The soldering head floats on a fixed hub. This is the lower member of its floating frame, and it also carries the clamp that sets the iron's tilt.

Origin: the turning axis at the hub's underside; x right, y rearward, z up.

- The hub needs 6 mm of free stroke below it.
- Two 8 mm rods with M5 end threads come down at x ±22, y 0.
- A rear plate lies at y 13, with M3 screws at x ±14, z −12.
- The tilt arm turns on a face leaning 12°, which looks forward and slightly down. The pivot is at x 5, y −10.8, z −25, for an M5 screw. A 4 mm stop pin stands on the face, 9.5 mm above the pivot.

At worst a 3 kg tool hangs 50 mm to the side of the pivot, while acceleration pushes with 20 N sideways, 145 mm below it. Together that is 4.4 N·m on the clamp. The iron below is at 450 °C. 300 a year.

Rods, rear plate and leaning clamp face must keep their angles to each other, so one milled block of 6061-T6 replaces a plate with a bolted bracket.

The top lies at z −6 and stops the hub at the end of its stroke. The plate is 62 mm long and 12 mm thick. The rods stand in seats 1.5 mm deep, which locate them; M5 screws pull them down from below, with their heads in counterbores.

A lug 19.5 mm wide reaches down to z −36, to give the tilt arm a face below its pivot. The whole front is cut to the 12° lean in one pass on an angle plate.

The clamp relies on friction. An M5 screw at 5 N·m pulls with about 5,000 N; at a friction of 0.15 and a radius of 10 mm, one face holds 7.5 N·m against the 4.4 needed. The thread is 12 mm deep. The stop pin is pressed into a hole 7.5 mm deep.

The part in OpenSCAD (millimetres):

```openscad
// Head low plate. Here z starts at the hub's top, 27 mm above the brief's origin: the brief's z −6 is −33.

$fn = 96;
eps = 0.01;

PITCH = [[3, 0.5], [4, 0.7], [5, 0.8], [6, 1]];
CLEAR = [[3, 3.4], [4, 4.5], [5, 5.5], [6, 6.6]];
COUNTERBORE = [[3, 6.5], [4, 8], [5, 10], [6, 11]];
LEAD_IN = 0.5;
PRESS = 0.02;  // interference of pressed pins, H7/s6
HEAD_W = 30;
HEAD_REAR = 13;
HUB_H = 27;
CUSHION = 6;
ROD_D = 8;
ROD_XS = [-22, 22];
ROD_SEAT = 1.5;
LOW_PLATE_L = 62;
LOW_PLATE_T = 12;
LOW_PLATE_Z = -HUB_H - CUSHION;
YOKE_SCREW_XS = [-14, 14];
YOKE_SCREW_Z = LOW_PLATE_Z - LOW_PLATE_T / 2;
PIVOT = [5, -HEAD_W / 2, -52];
TILT_PIN_R = 9.5;
TILT_PIN_D = 4;
IRON = [-23, -36, 0];
TIP_Z = -200;
LEAN = 12;
TIP_REACH = sqrt(pow(IRON.x - PIVOT.x, 2) + pow(TIP_Z - PIVOT.z, 2) - pow(PIVOT.x, 2));
CLAMP_FACE_Y = (PIVOT.y - IRON.y) * cos(LEAN) - TIP_REACH * sin(LEAN);

half = LOW_PLATE_L / 2;
under = LOW_PLATE_Z - LOW_PLATE_T;
foot_left = PIVOT.x - 12;
foot_right = PIVOT.x + 7.5;
foot_z = PIVOT.z - 11;

function arc(centre, r, start, end, steps = 24) =
    [for (k = [0:steps])
        let (a = start + (end - start) * k / steps)
        centre + r * [cos(a), sin(a)]];

// Places children on the clamp face, with z pointing out of the work.
module on_clamp_face() {
    translate([PIVOT.x, CLAMP_FACE_Y, PIVOT.z])
        rotate([90 + LEAN, 0, 0])
            children();
}

// A hole from the origin down along -z, through corners [diameter, depth].
module hole(profile) {
    rotate_extrude()
        polygon(concat(
            [[0, eps], [profile[0][0] / 2, eps]],
            [for (c = profile) [c[0] / 2, -c[1]]]
        ));
}

module drilled_blind(d, depth) {
    hole([[d, 0], [d, depth], [0, depth + 0.3 * d]]);
}

module bored(d, depth) {
    hole([[d + 2 * LEAD_IN, 0], [d, LEAD_IN], [d, depth], [0, depth]]);
}

// A blind thread; the tap drill goes two pitches deeper.
module tapped(d, depth) {
    core = d - lookup(d, PITCH);
    deep = depth + 2 * lookup(d, PITCH);
    hole([[d, 0], [d, depth], [core, depth], [core, deep], [0, deep + 0.3 * core]]);
}

module counterbored(d, thickness, depth) {
    head = lookup(d, COUNTERBORE);
    clear = lookup(d, CLEAR);
    hole([[head, 0], [head, depth], [clear, depth], [clear, thickness], [0, thickness]]);
}

// The plate and its foot, drawn in x, z.
module plate_outline() {
    polygon(concat(
        [[-half, LOW_PLATE_Z], [-half, under]],
        arc([foot_left - 4.5, under - 4.5], 4.5, 90, 0),
        arc([foot_left + 10, foot_z + 10], 10, 180, 270),
        arc([foot_right - 8, foot_z + 8], 8, 270, 360),
        arc([foot_right + 4.2, under - 4.2], 4.2, 180, 90),
        [[half, under], [half, LOW_PLATE_Z]]
    ));
}

difference() {
    translate([0, HEAD_REAR, 0])
        rotate([90, 0, 0])
            linear_extrude(HEAD_REAR + HEAD_W / 2)
                plate_outline();

    // Leaning clamp face
    on_clamp_face()
        translate([-LOW_PLATE_L, -half, 0])
            cube([2 * LOW_PLATE_L, LOW_PLATE_L, HEAD_W / 2]);

    // Rod seats and their screws
    for (x = ROD_XS) {
        translate([x, 0, LOW_PLATE_Z])
            bored(ROD_D, ROD_SEAT);
        translate([x, 0, under])
            rotate([180, 0, 0])
                counterbored(5, LOW_PLATE_T, 5.5);
    }

    // Yoke threads
    for (x = YOKE_SCREW_XS)
        translate([x, HEAD_REAR, YOKE_SCREW_Z])
            rotate([-90, 0, 0])
                tapped(3, 7);

    // Pivot thread and tilt pin
    on_clamp_face() {
        tapped(5, 12);
        translate([0, TILT_PIN_R, 0])
            drilled_blind(TILT_PIN_D - PRESS, 7.5);
    }
}
```
